- Stiffens the free edge of a drop door under a drone's cargo box and carries the two rollers that hold it shut.
- Datum: door's inner face for heights; box middle for lengths, nose positive.
- Door: 2 mm sheet, M4 screws from below at −135, −45, 45 and 135, 7.5 mm from its edge. The other door has its own bar.
- Rollers: 12 mm across, 8 mm wide, on studs 11 mm long: 5 mm of plain 4 mm shank, then 6 mm of M4 thread. Rear: 24 mm up, spanning −177 to −169. Nose: 15 mm up, 172 to 180.
- A 5 mm rear hook passes under its roller between −176.3 and −171.3, no lower than 6.9 mm. It must not slip off toward the wall at −183.5.
- Crates slide in over a sill 22 mm up, at the nose.
- Load: 735 N over 260 mm. 120 a year.

All the features lie in one side view, so the bar is profiled from 12 mm thick 6061-T6 flat bar, then tapped and reamed in a jig.

It is a beam between rollers 349 mm apart. The M4 holes at ±45 are the weak sections: 37 N m on 8 × 12²/6 = 192 mm³ gives about 195 MPa, below the alloy's 276. So the plain height is 12 mm.

Toward the nose the top rises from 12 to 22 mm, level with the sill, and a crate slides on without a step. The screw at that end has a blind thread, so the ramp stays smooth.

At the rear, a post 16 mm long and 30 mm high holds the raised roller. Below it a toe only 5 mm high runs under the hook with 1.9 mm to spare, then turns up as a keeper, 4 mm thick and 17 mm high. The keeper stands 1.4 mm behind the hook, which therefore cannot leave the roller endwise.

A hole threaded M4 from its face would stop a roller's plain 4 mm shank and leave the roller 5 mm out. So both holes are reamed to 4 H7 for their first 5.5 mm, after tapping; 5.5 mm of each stud's thread still holds.

CAD program (CadQuery, mm):

```python
"""Door bar. Its keeper holds the rear hook on the roller, whatever pushes on the wall."""

import math
import cadquery as cq

PITCH = {2: 0.4, 3: 0.5, 4: 0.7, 5: 0.8, 6: 1.0, 7: 0.75, 8: 1.25, 16: 1.0}
BAR_W, BAR_H, BAR_LOW, BAR_POST, BAR_SCREW_Y = 12, 30, 12, 16, (-135, -45, 45, 135)
BAR_ENDS, BAR_RAMP = (-168.5, 171.5), (60, 150)  # it ends inside both walls, and rises to the sill at the nose
KEEPER_Y, KEEPER_T, KEEPER_H, KEEPER_TOE = -177.7, 4, 17, 5  # the bar's rear end reaches under the hook and rises behind it
ROLLER_UP = (24, 15)
ROLLER_SEAT_D, ROLLER_SEAT = 4.01, 5.5          # reamed to 4 H7 after tapping, for the rollers' plain shanks
SILL_UP = 22
UP = (0, 0, 1)
LEFT = (0, 1, 0)
RIGHT = (0, -1, 0)


def at(point, way):
    """The place of a screw or a drill at point, heading that way."""
    return cq.Plane(origin=point, xDir=(1, 0, 0), normal=way)


def tapped(m, depth, place):
    """A blind thread, drilled three pitches deeper; it ends in the 140 degree point of its drill."""
    r, drilled = (m - PITCH[m]) / 2, depth + 3 * PITCH[m]
    tip = cq.Solid.makeCone(r, 0, r * math.tan(math.radians(20)), place.origin + place.zDir * drilled, place.zDir)
    return (
        cq.Workplane(place)
        .circle(r).extrude(drilled)
        .union(cq.Workplane(place).circle(m / 2).extrude(depth))
        .union(cq.Workplane(obj=tip))
    )


# (y, z) is a corner and (y, z, r) a rounded corner
(rear, nose), back = BAR_ENDS, KEEPER_Y - KEEPER_T
ramp = [(nose, 0), (nose, SILL_UP, 2), (BAR_RAMP[1], SILL_UP, 50), (BAR_RAMP[0], BAR_LOW, 50)]
post = [(rear + BAR_POST + 3, BAR_LOW, 3.1), (rear + BAR_POST, BAR_H, 2), (rear, BAR_H, 2)]
keeper = [(rear, KEEPER_TOE, 3.1), (KEEPER_Y, KEEPER_TOE, 3.1), (KEEPER_Y, KEEPER_H, 1), (back, KEEPER_H, 1), (back, 0)]
outline = ramp + post + keeper

bar = cq.Workplane("YZ").polyline([p[:2] for p in outline]).close().extrude(BAR_W / 2, both=True)
for y, z, r in [p for p in outline if len(p) == 3]:
    bar = bar.edges(cq.selectors.NearestToPointSelector((0, y, z))).fillet(r)

bar = bar.cut(cq.Workplane("XY").pushPoints([(0, y) for y in BAR_SCREW_Y[:-1]]).circle(4 / 2).extrude(BAR_LOW))
bar = bar.cut(tapped(4, 12, at((0, BAR_SCREW_Y[-1], 0), UP)))
for end, up, way in zip(BAR_ENDS, ROLLER_UP, (LEFT, RIGHT)):
    place = at((0, end, up), way)
    bar = bar.cut(tapped(4, 12, place))
    bar = bar.cut(cq.Workplane(place).circle(ROLLER_SEAT_D / 2).extrude(ROLLER_SEAT))

result = bar
```
